This housing holds the worm drive that rolls a washing lance's nozzle. Origin: where the output axis y meets the worm's mid-plane; worm axis along z, at x = 25.

- Wheel: 40.3 mm diameter, hub ±9.
- Front face y = −26: cover with 43 mm spigot, four M4 on a 52 mm circle.
- Output's rear bearing: 32 × 9 mm, from y = 9.
- Rear face y = 32: water swivel's guide (flange 32 × 2, pilot 29 mm) and block, four M5 on a 30 mm square.
- Worm: foot bearing 26 × 8 from z = −25. At z = 38 a 42 mm bearing ring enters 3 mm; the motor has four M5 on a 38 mm square.
- M8 position switch, radial at y = 23.5.
- Swivel leakage needs a way out before the sealed bearing.
- Loads: water pulls the block off with 4.2 kN; the lance adds 90 Nm.
- Jet and slurry; 100 yearly.

Two crossed axes must stay 25 mm apart under load, so both sets of seats are cut in one solid block. It is milled from 6061-T6, 80 × 58 × 73 mm, and anodised.

Along y, a 43 mm bore from the front takes wheel and cover spigot. The 32 mm bearing seat follows, then a 29 mm bore that centres the swivel's guide. All share one axis, so the water stub runs true in its seal.

The worm's bore enters from the top and ends blind. It leaves 8.5 mm of floor under the foot bearing and no lower joint to leak. The 42 mm recess at its mouth lets the upper bearing's ring centre the motor's side.

A 4.5 mm drain leaves at y = 21.5, between swivel and bearing. What stands below it meets the bearing's own seal.

The swivel's M5 threads are 11 mm deep, over two diameters in aluminium. Water loads each screw with about 1.05 kN, and the lance's moment adds roughly 1.3 kN to the two on the pulled side.

The model, in FreeCAD:

```python
"""Roll housing."""

import math
import FreeCAD as App
import Part
from FreeCAD import Vector

TIGHT = 0.01
PITCH = {3: 0.5, 4: 0.7, 5: 0.8, 6: 1, 8: 1.25, 10: 1.5, 12: 1.75, 16: 2}
MOTOR_SCREW = 19
BLOCK_SCREW = 15
GLAND = (32, 2, 7)
DRAIN_D = 4.5
GLAND_PILOT, GLAND_ROOM = (29, 1.5), (GLAND[0] + 1, GLAND[1])              # its pilot sits in the bore that is cut with the bearing's seat
ROLL_BOX = dict(a=25, room=43, x=(-30, 50), y=(-26, 32), z=(-35, 38), hub=9, screw=(4, 52),
                right=(15, 32, 9), foot=(10, 26, 8), drain=(-1, 0, 0))
WORM_TOP, WORM_PILOT = (20, 42, 12), 3     # each worm stands between two angular bearings
ROLL_HOME = 23.5
Y, Z = Vector(0, 1, 0), Vector(0, 0, 1)


def polar(length, angle):
    return length * math.cos(math.radians(angle)), length * math.sin(math.radians(angle))


def circle_of(pcd, count, first=45):
    return [polar(pcd / 2, first + 360 * k / count) for k in range(count)]


def square_of(half):
    return [(x, y) for x in (-half, half) for y in (-half, half)]


def xz(point, y=0):
    return Vector(point[0], y, point[1])


def bore(body, point, way, d, depth):
    return body.cut(Part.makeCylinder(d / 2, depth, Vector(point), Vector(way)))


def tapped(body, point, way, d, depth):
    """A blind thread with its deeper core hole."""
    pitch = PITCH[d]
    body = bore(body, point, way, d, depth)
    return bore(body, point, way, round((d - pitch) * 10 + 0.01) / 10, depth + 2 * pitch)


def worm_housing(box):
    """The output lies along y, the worm stands along z, and the cover is on the -y face. What a swivel's seal lets by leaves through the drain, before the sealed bearing."""
    (x0, x1), (y0, y1), (z0, z1) = box["x"], box["y"], box["z"]
    a, (_, foot, width) = box["a"], box["foot"]
    body = Part.makeBox(x1 - x0, y1 - y0, z1 - z0, Vector(x0, y0, z0))
    body = body.makeFillet(5, [e for e in body.Edges if e.BoundBox.YLength > y1 - y0 - 1])
    body = bore(body, (0, y0, 0), Y, box["room"], box["hub"] - y0)
    body = bore(body, (0, box["hub"], 0), Y, box["right"][1] - TIGHT, box["right"][2])
    body = bore(body, (0, 0, 0), Y, GLAND_PILOT[0], y1)
    body = bore(body, (0, y1, 0), -Y, *GLAND_ROOM)
    body = bore(body, (0, box["hub"] + box["right"][2] + 3.5, 0), box["drain"], DRAIN_D, 60)
    body = bore(body, (a, 0, z1), -Z, WORM_TOP[1], WORM_PILOT + 0.5)
    body = bore(body, (a, 0, z1), -Z, foot + 1, z1 - z0 - 10 - width)
    body = bore(body, (a, 0, z1), -Z, foot - TIGHT, z1 - z0 - 10)
    body = bore(body, (a, 0, z0 + 10), -Z, foot - 5, 1.5)
    for point in circle_of(box["screw"][1], 4):
        body = tapped(body, xz(point, y0), Y, box["screw"][0], 9)
    for point in square_of(BLOCK_SCREW):
        body = tapped(body, xz(point, y1), -Y, 5, 11)
    for x, y in square_of(MOTOR_SCREW):
        body = tapped(body, (a + x, y, z1), -Z, 5, 11)
    return body


def make_roll_housing():
    housing = worm_housing(ROLL_BOX)
    housing = bore(housing, (0, ROLL_HOME, 0), -Z, 8, -ROLL_BOX["z"][0])        # for the home switch
    return housing.removeSplitter()


result = make_roll_housing()
Part.show(result)
```
